This is the long wall of a foosball table's cabinet, in visible, refinishable wood; 300 are needed a year. Measured from the middle of its lower edge, eight rods pass at x = ±75, ±225, ±375 and ±525, 350 mm up, each in a pressed bush 23.1 mm across with a 26.6 mm collar 4 mm deep outside. Inside it holds 18 mm cross boards centred at x = ±150 (187 to 252 mm up), ±461 (35 to 252) and ±609 (232 to 362), and 75 x 30 mm leg bearers at x = ±45 and ±405, centred 49 mm up, each pressing up with as much as 1.8 kN. Outside, a rosette shuts in each bush's collar, on three 2.5 x 16 mm screws 21 mm from the rod's axis. Inside, six angle brackets tie the wall to the 18 mm cross boards, each with two 4 x 25 mm screws in the wall, one 20 mm above the other, at x = ±121 and ±432 (centred 226 mm up) and ±638 (335). It meets 30 mm end walls, 380 mm high, at square corners 1,420 mm apart. A 35 mm ball is served by hand at mid-length, above a field 272 mm up, and picked out around x = 550, from a pocket floor 52 to 59 mm up. Rooms are dry in winter and damp in summer.

Visible wood that can be sanded again means solid wood, so I glue the wall up from oak strips, with the grain along its length like the end walls'. It is 30 mm thick: the housings for the cross boards go 10 mm deep and leave 20. They have round ends, as the router cuts them. A leg bearer's flat top, 65 x 9.6 mm, presses on its housing with 1,800 / 624 = 2.9 MPa, which oak bears across the grain.

The ends are mitred, so hardly any end grain shows there. Four 8 mm dowel holes at each end stop 5 mm short of the outer face. Each rod gets a 23 mm hole, for a press of 0.1 mm, and a 27 mm counterbore for the collar.

The serving hole is 56 mm across, room for a finger beside the ball. The outlet is 130 x 112 mm for a hand, and its sill at 88 mm stands at least 29 mm over the pocket's floor, so the ball stays in. Both openings have 1 mm chamfers. Varnish goes on last; glue faces and seats stay bare.

The part in CadQuery (millimetres):

```python
"""Side wall."""

from math import cos, radians, sin

import cadquery as cq

LENGTH = 1420
HEIGHT = 380
WALL = 30
EASE, CORNER, BREAK = 1.5, 6, 1  # rounding of the long edges; chamfers down the corners and round the openings
SERVE_D, SERVE_Z = 56, 332
OUTLET_X, OUTLET_Z, OUTLET_W, OUTLET_H, OUTLET_R = 550, 144, 130, 112, 20
OUTLET_RIM = 10  # recess over and beside the outlet's inner side
RECESS, RECESS_Z = (OUTLET_W + 2 * OUTLET_RIM, OUTLET_H + OUTLET_RIM, OUTLET_RIM), OUTLET_Z + OUTLET_RIM / 2
BOARD, HOUSING = 18, 10  # inner boards and the depth of their grooves
FIT = 0.2
PEG_D = 8
PEG_IN = 20
PEG_DEPTH = 25
PEG_Z = [40 + 100 * i for i in range(4)]
FIELD_L, FIELD_Z, LAMINATE = 1200, 272, 1
GOAL_X, GOAL_WALL_Z, GOAL_WALL_H = (FIELD_L + BOARD) / 2, 232, 130
BEARER_X, BEARER_TOP, BEARER_H = 150, FIELD_Z - BOARD - 2 * LAMINATE, 65
POCKET_X, POCKET_H = 470, 217  # face and height of the black wall beside the outlet
POCKET_Z = BEARER_TOP - POCKET_H
BRACKET_T = 3
BRACKET_HOLE_AT = 20
BRACKET_PITCH = 20
TIE_Z, GOAL_TIE_Z = 226, 335
WALL_SCREW_L = 25
TIE_PILOT = 2.8
WALL_PILOT_DEPTH = WALL_SCREW_L - BRACKET_T + 1
ARM_TOP = 10  # over the cabinet's lower edge
RAIL_T = 24
LEG_BEARER_X, LEG_BEARER = (45, 405), (75, 30, 5)  # by these cross boards the cabinet sits on the top rails
LEG_BEARER_Z = ARM_TOP + RAIL_T + LEG_BEARER[1] / 2
ROD_PITCH = 150
ROD_Z = 350
ROD_X = [(i - 3.5) * ROD_PITCH for i in range(8)]
BUSH_HOLE = 23
SEAT_D, SEAT_DEPTH = 27, 4  # for the bush's collar, behind the rosette
SCREW_RADIUS = 21
PILOT_D = 1.8
PILOT_DEPTH = 13
LEG_BEARERS = [(s * x, LEG_BEARER_Z) for s in (-1, 1) for x in LEG_BEARER_X]
LEG_HOUSING = (LEG_BEARER[0] + FIT, LEG_BEARER[1] + FIT, LEG_BEARER[2] + FIT / 2)
BRACKET_HOLES = [s * BRACKET_PITCH / 2 for s in (-1, 1)]
TIES = [(s * x, z, s * way) for x, z, way in ((BEARER_X - BOARD / 2, TIE_Z, -1), (POCKET_X - BOARD, TIE_Z, -1), (GOAL_X + BOARD / 2, GOAL_TIE_Z, 1))
        for s in (1, -1)]
WALL_PILOTS = [(x + way * BRACKET_HOLE_AT, z + dz) for x, z, way in TIES for dz in BRACKET_HOLES]
SCREWS = [(SCREW_RADIUS * cos(radians(a)), SCREW_RADIUS * sin(radians(a))) for a in (30, 150, 270)]
PEGS = [(s * (LENGTH / 2 - PEG_IN), z) for s in (-1, 1) for z in PEG_Z]
HOUSINGS = [(s * BEARER_X, BEARER_TOP - BEARER_H, BEARER_TOP) for s in (-1, 1)]  # x, lower and upper edge of each cross board
HOUSINGS += [(s * (POCKET_X - BOARD / 2), POCKET_Z, BEARER_TOP) for s in (-1, 1)]
HOUSINGS += [(s * GOAL_X, GOAL_WALL_Z, GOAL_WALL_Z + GOAL_WALL_H) for s in (-1, 1)]


def mitred_board(length):  # a panel glued up from strips, drawn as one board
    """A wall lying with its outer face on z = 0 and its lower edge along x."""
    end = [(length / 2 - CORNER, 0), (length / 2 - CORNER / 2, -CORNER / 2), (length / 2 - WALL, -WALL)]
    outline = end + [(-x, z) for x, z in reversed(end)]
    mitres = cq.Workplane("XZ").polyline(outline).close().extrude(-HEIGHT)
    return (
        cq.Workplane("XY")
        .moveTo(0, HEIGHT / 2)
        .rect(length, HEIGHT)
        .extrude(-WALL)
        .edges("|X")
        .fillet(EASE)
        .intersect(mitres)
    )


serve = cq.Workplane("XY").moveTo(0, SERVE_Z).circle(SERVE_D / 2).extrude(-WALL)
outlet = (
    cq.Workplane("XY")
    .moveTo(OUTLET_X, OUTLET_Z)
    .rect(OUTLET_W, OUTLET_H)
    .extrude(-WALL)
    .edges("|Z")
    .fillet(OUTLET_R)
)
within = cq.selectors.BoxSelector((-LENGTH / 2 + WALL, WALL, -1), (LENGTH / 2 - WALL, HEIGHT - WALL, 1))
wall = mitred_board(LENGTH).cut(serve).cut(outlet).faces(">Z").edges(within).chamfer(BREAK)

wall = (
    wall.pushPoints([(x, ROD_Z) for x in ROD_X])
    .cboreHole(BUSH_HOLE, SEAT_D, SEAT_DEPTH)
    .pushPoints([(x + dx, ROD_Z + dz) for x in ROD_X for dx, dz in SCREWS])
    .hole(PILOT_D, PILOT_DEPTH)
)

inner = cq.Workplane("XY", origin=(0, 0, -WALL))
for x, low, high in HOUSINGS:  # housings of the cross boards
    wall = wall.cut(inner.moveTo(x, (low + high) / 2).slot2D(high - low + BOARD + FIT, BOARD + FIT, 90).extrude(HOUSING))
for x, z in LEG_BEARERS:
    wall = wall.cut(inner.moveTo(x, z).rect(*LEG_HOUSING[:2]).extrude(HOUSING).edges("|Z").fillet(LEG_HOUSING[2]))
wall = wall.cut(inner.moveTo(OUTLET_X, RECESS_Z).rect(*RECESS[:2]).extrude(HOUSING).edges("|Z").fillet(RECESS[2]))
wall = wall.cut(inner.pushPoints(WALL_PILOTS).circle(TIE_PILOT / 2).extrude(WALL_PILOT_DEPTH))
wall = wall.cut(inner.pushPoints(PEGS).circle(PEG_D / 2).extrude(PEG_DEPTH))

result = wall
```
